A toy's slide-in battery has its two live contacts hidden behind slits in its nose. Design the contact; 400,000 are needed a year.

- It is soldered to a board. Take the board's upper face as z 0 and the inside of the slit as x 0, x inward.
- A fixed brass blade, 3.6 mm wide and 0.5 mm thick, comes in through the slit with its underside at z 0.35. Its tip reaches x 4.8, and up to 0.6 mm further if the battery is pushed hard.
- The slit's roof is at z 1.15. The blade must never meet an edge of the contact head on.
- The battery's lid is at z 3.1.
- Peak current is 12 A. Aim for 3 to 4 N on the blade, without bending it up or down.
- The battery is pulled out and put back for every charge.

To load the blade without bending it, the clip grips it from both sides: the blade slides over the soldered foot, and a sprung arm presses from above.

One strip does both. It is stamped from 0.35 mm phosphor bronze, which springs and solders well, then gold plated against wear. The foot is 7 mm long. At the inner end the strip turns back through 200 deg and slopes down to a knee about 2 mm behind the slit, so the blade's tip wipes 2.8 mm past it.

Unloaded, the knee stands 0.4 mm into the blade's path. The arm and its fold bend together at about 8.6 N per mm, so that should give about 3.5 N, to be tested.

Beyond the knee the end turns up at 45 deg and stops 0.3 mm above the slit's roof, so the blade meets a slope on the arm. The foot needs one too: a square front edge would be level with the blade's underside, and the solder beneath would lift it into the blade's way. That upper edge is therefore coined to a slope 0.2 mm deep and 0.6 mm long. Its front lies 0.2 mm below the blade, which is more than the solder lifts it.

The clip stands 2.6 mm high under the lid. A 1 mm hole in the foot, at x 6.1, lets solder rise through it. It starts 0.2 mm beyond the furthest reach of the blade's tip, which could otherwise run into solder that stands proud. With a 1.5 mm hole at x 5.4 the tip would lie 0.15 mm over it, and 0.75 mm when the battery is pushed hard.

The part in build123d (millimetres):

```python
"""Battery clip."""

import math
from functools import cache
from build123d import *

CONTACT_W = 3.6
CLIP_T = 0.35
CLIP_R = 0.7
CLIP_HOLE = (5.8, 1)  # its place along the foot, and its size
CLIP_LEAD = (0.6, 0.2)  # the slope coined on the foot's front edge: length and depth
CLIP_FLATS, CLIP_BENDS = (7, 0.5, 4.95, 1), (100, 100, -65)  # the knee is drawn 0.4 into the blade; the lead-in ends above the slit's roof


def cone(at, z0, d0, z1, d1):
    plane = Plane((at[0], at[1], z0), z_dir=(0, 0, z1 - z0))
    return Solid.make_cylinder(d0 / 2, abs(z1 - z0), plane) if d0 == d1 else Solid.make_cone(d0 / 2, d1 / 2, abs(z1 - z0), plane)


def pin(at, z0, z1, d):
    return cone(at, z0, d, z1, d)


def bent_strip(flats, bends, thickness, radius, width):
    """A strip whose underside starts at the origin and runs along +x; a positive bend folds it up."""
    at, heading, under, over = Vector(0, 0, 0), 0, [], []
    way = lambda degrees: Vector(math.cos(math.radians(degrees)), 0, math.sin(math.radians(degrees)))
    for flat, bend in zip(flats, (*bends, 0)):
        up, end = way(heading + 90), at + way(heading) * flat
        under.append(Edge.make_line(at, end))
        over.append(Edge.make_line(at + up * thickness, end + up * thickness))
        at = end
        if bend:
            r = radius + thickness if bend > 0 else -radius
            centre = end + up * r
            for edges, reach in ((under, r), (over, r - thickness)):
                edges.append(Edge.make_three_point_arc(*[centre - way(heading + 90 + bend * f) * reach for f in (0, 0.5, 1)]))
            heading += bend
            at = centre - way(heading + 90) * r
    ends = [Edge.make_line((0, 0, 0), (0, 0, thickness)), Edge.make_line(at, at + way(heading + 90) * thickness)]
    return Solid.extrude(Pos(0, -width / 2) * Face(Wire(under + over + ends)), (0, width, 0))


@cache
def make_battery_clip():
    """Lies inside the case, behind its slit, and grips the blade from both sides with about 3.5 N.
    Origin: on the board's upper face, at the foot's front edge, which lies 0.3 inward of the slit's inside."""
    length, depth = CLIP_LEAD
    slope = [(-length, CLIP_T - 2 * depth), (length, CLIP_T), (-length, CLIP_T)]  # x, z of what the coining takes away, drawn on past the edge
    with BuildPart() as clip:
        add(bent_strip(CLIP_FLATS, CLIP_BENDS, CLIP_T, CLIP_R, CONTACT_W))
        add(Solid.extrude(Face(Wire.make_polygon([(x, -CONTACT_W, z) for x, z in slope])), (0, 2 * CONTACT_W, 0)), mode=Mode.SUBTRACT)  # leads the blade onto the foot
        add(pin((CLIP_HOLE[0], 0), 0, CLIP_T, CLIP_HOLE[1]), mode=Mode.SUBTRACT)  # solder wicks through it, beyond the reach of the blade's tip
    return clip.part


result = make_battery_clip()
```
